Design the planet wheel for the output stage of a two-stage gearbox; three share the load.

It meshes with a 24-tooth sun and a 72-tooth ring, both spur, module 0.9, pressure angle 20 degrees. Its axis lies 21.6 mm from the sun's. The ring is bored 63.3. Backlash should be 0.04 mm at each mesh, from teeth thinned equally on both wheels.

The wheel runs on a caged needle set, 10 inside and 13 outside, with the wheel itself as the outer raceway. A thrust washer of 10 x 16 x 0.5 lies on each side. Between the carrier's face and the next rotating part there are 19.2 mm, which must also take the washers and whatever keeps the wheel on its pin.

Each mesh carries 680 N continuously and 1,360 N at starting, in both directions. Speed on the pin is up to 450 rpm, in grease. Quantity: 12,000 a year.

Centre distance and module give 24 teeth: 2 x 21.6/0.9 - 24. The tip diameter is 23.4.

Face width is the free choice. 16 mm leaves 3.2 for two washers, end play and a pin head. At starting, contact pressure against the sun is 473 x √(1,360 x 2/(16 x 21.6)) = 1,330 MPa. That calls for case-hardened teeth, so the wheel is 16MnCr5, turned, hobbed and hardened.

The same hardening makes the bore a raceway. It is ground to 13.01, which gives the needles 0.01 mm of play. Between bore and tooth roots 3.2 mm of steel remains, 3.5 times the module, so the rim backs the teeth without a separate bearing ring.

Each tooth is thinned by 0.02, half of the mesh's backlash. Both faces are ground for the washers. The 0.5 mm chamfers in the bore lead the needle cage in.

The part in FreeCAD (millimetres):

```python
"""Output planet."""

import math
import FreeCAD as App
import Part
from FreeCAD import Vector

LEAD = 0.5
MODULE, PRESSURE_ANGLE, THINNED = 0.9, 20, 0.02  # each tooth is thinned by half the backlash of a mesh
PLANET_TEETH, FACE = 24, 16
NEEDLES_D, NEEDLE_PLAY = 13, 0.005  # needles and teeth leave 10 minutes of arc of backlash at the output
PLANET_BORE = NEEDLES_D + 2 * NEEDLE_PLAY  # G6, the outer raceway of a needle cage to DIN 5405


def polar(r, angle):
    return Vector(r * math.cos(math.radians(angle)), r * math.sin(math.radians(angle)), 0)


def arc(a, b, c):
    return Part.Arc(a, b, c).toShape()


def half_section(profile):
    """The face of a turned piece, from corners (diameter, z)."""
    points = [Vector(d / 2, 0, z) for d, z in profile]
    return Part.Face(Part.makePolygon(points + points[:1]))


def tip_diameter(teeth):
    return MODULE * (teeth + 2)


def root_diameter(teeth):
    return MODULE * (teeth - 2.5)


def flank(teeth, low, high, thinned):
    """Points (radius, half the tooth's angle) up an involute flank between two diameters."""
    pitch, angle = MODULE * teeth / 2, math.radians(PRESSURE_ANGLE)
    base = pitch * math.cos(angle)
    involute = lambda a: math.tan(a) - a
    half = (math.pi * MODULE / 2 - thinned) / (2 * pitch) + involute(angle)
    radii = [base + (high / 2 - base) * share for share in (0, 0.12, 0.3, 0.62, 1)]
    points = [(r, math.degrees(half - involute(math.acos(min(1, base / r))))) for r in radii]
    return [(low / 2, points[0][1])] + points  # the flank is radial below the base circle


def toothed(teeth, low, high, thinned):
    """The face of a wheel's teeth between two diameters, the first on the x axis."""
    side, edges = flank(teeth, low, high, thinned), []
    for k in range(teeth):
        middle = 360 * k / teeth
        rising, falling = ([polar(r, middle + way * a) for r, a in side] for way in (-1, 1))
        following = polar(low / 2, middle + 360 / teeth - side[0][1])
        edges += [
            Part.makeLine(rising[0], rising[1]),
            arc(*rising[1:4]),
            arc(*rising[3:6]),
            arc(rising[5], polar(high / 2, middle), falling[5]),
            arc(falling[5], falling[4], falling[3]),
            arc(falling[3], falling[2], falling[1]),
            Part.makeLine(falling[1], falling[0]),
            arc(falling[0], polar(low / 2, middle + 180 / teeth), following),
        ]
    return Part.Face(Part.Wire(edges))


def wheel(teeth):
    """The teeth that the hob leaves; they reach past the blank, which gives the tips."""
    return toothed(teeth, root_diameter(teeth), tip_diameter(teeth) + 0.2, THINNED)


def ring_profile(bore, outer, length, edge):
    return [
        (bore + 2 * edge, 0),
        (outer - 2 * edge, 0),
        (outer, edge),
        (outer, length - edge),
        (outer - 2 * edge, length),
        (bore + 2 * edge, length),
        (bore, length - edge),
        (bore, edge),
    ]


profile = ring_profile(PLANET_BORE, tip_diameter(PLANET_TEETH), FACE, LEAD)
blank = half_section(profile).revolve(Vector(0, 0, 0), Vector(0, 0, 1), 360)
blank.rotate(Vector(0, 0, 0), Vector(0, 0, 1), 180 / PLANET_TEETH)  # the seam lies in a gap between teeth
gear = blank.common(wheel(PLANET_TEETH).extrude(Vector(0, 0, FACE)))

result = gear
Part.show(result)
```
